The top of a robot's boom is a 3 mm steel plate, 158 mm wide between the side plates and flat from the shoulder axis to 1,002 mm along the boom. As the arm works inside vehicles and is strapped down for transport, its middle must stand knocks and strap loads of about 1 kN without denting, and this part stiffens it from outside. With the boom fully raised, the column's lid passes 12 mm above the plate, about 20 mm from the shoulder axis. It lives outdoors, and 12 are needed a year.

A dent forms where a load meets thin plate far from its supports, so the stiffener runs along the plate's centre line. A flat bar of 30 × 6 mm, welded on, makes that strip 9 mm thick in place of 3, and (9/3)³ = 27 times as stiff. A load at one point then spreads along the boom before it reaches the thin plate on either side.

The bar starts 50 mm from the shoulder axis, beyond the place where the column's lid passes, and ends at 980 mm. Its corners are rounded to 4 mm so that the weld can run round them.

Stiffness is what counts here, and mild steel has as much of it as stronger grades, so S235 is enough. The 930 mm strip is laser cut from plate.

The part in FreeCAD (millimetres):

```python
"""Boom rail."""

import FreeCAD as App
import Part
from FreeCAD import Vector

length = 1020
DOUBLER_T = 6

x0, x1, y0, y1, r = 50, length - 40, -15, 15, 4

part = Part.makeBox(x1 - x0, y1 - y0, DOUBLER_T, Vector(x0, y0, 0))
corners = [e for e in part.Edges if e.BoundBox.ZLength > DOUBLER_T / 2]
result = part.makeFillet(r, corners)

Part.show(result)
```
